Under a drone's nose, a quick-release mount for cameras floats on four rubber dampers. Your part is what joins the mount to the dampers. We need 200 a year.

Take the mount's vertical axis as centre. The dampers come down at x ±40, y ±20, with M3 threads in feet 13 across. The mount's flange is 58 across, with clearance holes for M2 screws 26.5 from the axis, at 45 degrees to x and y. It stands 2 mm above your part on a spacer.

Between them turns a locking ring. Its body, 45 across, hangs down through your part, and its 47.6 flange rests on top. A small block for the ring's catch hangs underneath, 19 wide, from y 29.2 to 35.2, with M2.5 threads at x ±6.5, y 32.2.

The payload weighs up to 2.3 kg, and a hard landing multiplies that by 2.2. Mass counts, and rain reaches it.

Everything that this part holds lies on one level, so it is a flat plate: 2.5 mm 6061, laser-cut, with the M2 holes drilled and tapped in a jig.

The middle is a ring, 58 across like the mount's flange. Its 45.4 bore lets the locking ring's body turn with 0.2 clearance all round, and leaves a ledge 1.1 wide under the ring's flange.

Four arms, 14 wide, run out to the dampers. In a hard landing each carries 2.3 x 21.6 / 4 = 12.4 N, about 16 mm beyond the ring. That is 0.2 N m over 14 x 2.5²/6 = 14.6 mm³, or 13 MPa at the arm's root, so the plate can stay thin.

A tongue 20 wide reaches to y 36.2 and covers the whole top of the catch's block, which is screwed up against it from above.

CAD program (build123d, mm):

```python
"""Cradle plate."""

from math import cos, radians, sin
from build123d import *

DAMPERS = [(x, y) for x in (-40, 40) for y in (-20, 20)]
DAMPER_D = 15
CRADLE_T = 2.5
BAY_SCREWS = [(26.5 * cos(radians(a)), 26.5 * sin(radians(a))) for a in (45, 135, 225, 315)]
BAY_FLANGE_D = 58
RING_D = 45
CATCH_Y = 35.2
CATCH_T = 6
CATCH_SCREWS = [(x, CATCH_Y - CATCH_T / 2) for x in (-6.5, 6.5)]
CLEAR = {2: 2.4, 2.5: 2.9, 3: 3.4, 4: 4.5}
UP = (Align.CENTER, Align.CENTER, Align.MIN)
CUT = Mode.SUBTRACT


def outline(*corners):
    """A closed outline through the corners; a third number rounds that corner."""
    flat = [tuple(c[:2]) for c in corners]
    turn = sum(a[0] * b[1] - a[1] * b[0] for a, b in zip(flat, flat[1:] + flat[:1]))
    with BuildSketch(mode=Mode.PRIVATE) as sketch:
        Polygon(*(flat if turn > 0 else flat[::-1]), align=None)
        for x, y, *radius in corners:
            if radius and radius[0]:
                fillet(sketch.vertices().sort_by_distance((x, y, 0))[0], radius[0])
    return sketch.sketch


def panel(x0, x1, y0, y1, radius=0):
    return outline((x0, y0, radius), (x1, y0, radius), (x1, y1, radius), (x0, y1, radius))


def raised(sketch, low, high, mode=Mode.ADD, plane=Plane.XY):
    """Extrudes the sketch from low to high along the plane's normal."""
    extrude(plane.offset(low) * sketch, high - low, dir=plane.z_dir, mode=mode)


def rounds(spots, d, low, high, mode=Mode.ADD, plane=Plane.XY):
    """Round bosses, or holes with CUT, from low to high along the plane's normal."""
    with Locations(*[plane.location * Pos(x, y, low) for x, y in spots]):
        Cylinder(d / 2, high - low, align=UP, mode=mode)


MIDDLE = [(0, 0)]


def damper_plate(hub_d):
    """A hub with an arm to each damper."""
    with BuildSketch(mode=Mode.PRIVATE) as shape:
        Circle(hub_d / 2)
        for x, y in DAMPERS:
            SlotCenterPoint((x / 2, y / 2), (x, y), DAMPER_D - 1)
    return shape.sketch


with BuildPart() as plate:
    raised(damper_plate(BAY_FLANGE_D), 0, CRADLE_T)
    raised(panel(-10, 10, RING_D / 2, CATCH_Y + 1, 2), 0, CRADLE_T)  # carries the catch
    rounds(MIDDLE, RING_D + 0.4, 0, CRADLE_T, CUT)
    rounds(DAMPERS, CLEAR[3], 0, CRADLE_T, CUT)
    rounds(CATCH_SCREWS, CLEAR[2.5], 0, CRADLE_T, CUT)
    rounds(BAY_SCREWS, 2, 0, CRADLE_T, CUT)

result = plate.part
```
